This piece is the colour accent on each side of a small quadcopter's guard, and it shuts a passage that runs through the guard's side. Take as datum the point of the guard's outer face in front of the seat's centre, 0.35 mm above the face's mid-height. That face is hollow, with a radius of 36 mm about an upright axis. Round the seat, a panel of 21 × 8.7 mm is sunk 0.7 mm into it.

The seat is 18 mm wide and 5.4 mm high, with 1.2 mm corners, and its curved floor lies 1.7 mm behind the face, 1 mm deeper than the panel. From the floor a passage leads inward, 8.1 × 3.6 mm at the floor and slightly tapered. It opens into free space 3.8 to 3.9 mm behind the face, as the wall thickens downward.

The piece carries no load, but it must stay in through vibration and scrapes along walls. It is pushed in by hand, without tools. We need 12,000 a year.

It has to go in by thumb and stay there, which asks for a material that squeezes and springs back. Silicone does that, and it is compression moulded with the parting along the curved back.

The face plate fills the 18 × 5.4 mm seat and is 1.4 mm thick. Its front therefore lies 0.3 mm behind the guard's face, and a flat wall touches the guard first. It stands 0.4 mm proud of the sunk panel. The upright edge of a wall's corner rests on the guard above and below the 8.7 mm high panel and misses the plate, but a smaller point, such as a screw head, can still catch the plate's edge. Both faces follow the hollow.

A plug 7.2 mm wide and 3.5 mm high passes through the wall. Just beyond it, 3.9 mm behind the guard's face, a barb steps out by 0.4 mm above and below. The barb is 1.6 mm long and tapers, so it enters easily and catches on the way back.

The model, in CadQuery:

```python
"""Side insert."""

import cadquery as cq

BRIDGE_R = 36
BRIDGE_T = 3.8
PANEL_DEPTH = 0.7
INSERT_W, INSERT_H, INSERT_T = 18, 5.4, 1.4
BARB, BARB_LONG = 0.4, 1.6  # the insert's plug catches behind the guard's wall
TUNNEL_W = 8.2
TUNNEL_H = 3.7


def mirrored(half):
    """The corners of a whole outline from those of its upper half."""
    return half + [(x, -z) for x, z in reversed(half)]


face = PANEL_DEPTH + 1 - INSERT_T
ring = (
    cq.Workplane("XY", origin=(BRIDGE_R, 0, -5))
    .circle(BRIDGE_R + face + INSERT_T)
    .circle(BRIDGE_R + face)
    .extrude(10)
)
plate = (
    cq.Workplane("YZ", origin=(-2, 0, 0))
    .rect(INSERT_W, INSERT_H)
    .extrude(4)
    .edges("|X")
    .fillet(1.2)
    .intersect(ring)
)

neck, catch = TUNNEL_H / 2 - 0.08, BRIDGE_T + 0.1
plug = (
    cq.Workplane("XZ")
    .polyline(mirrored([
        (-1, neck),
        (-catch, neck),
        (-catch, neck + BARB),
        (-catch - 0.3, neck + BARB),
        (-catch - BARB_LONG, neck - 0.3),
    ]))
    .close()
    .extrude(TUNNEL_W / 2 - 0.5, both=True)
)

result = plate.union(plug)
```
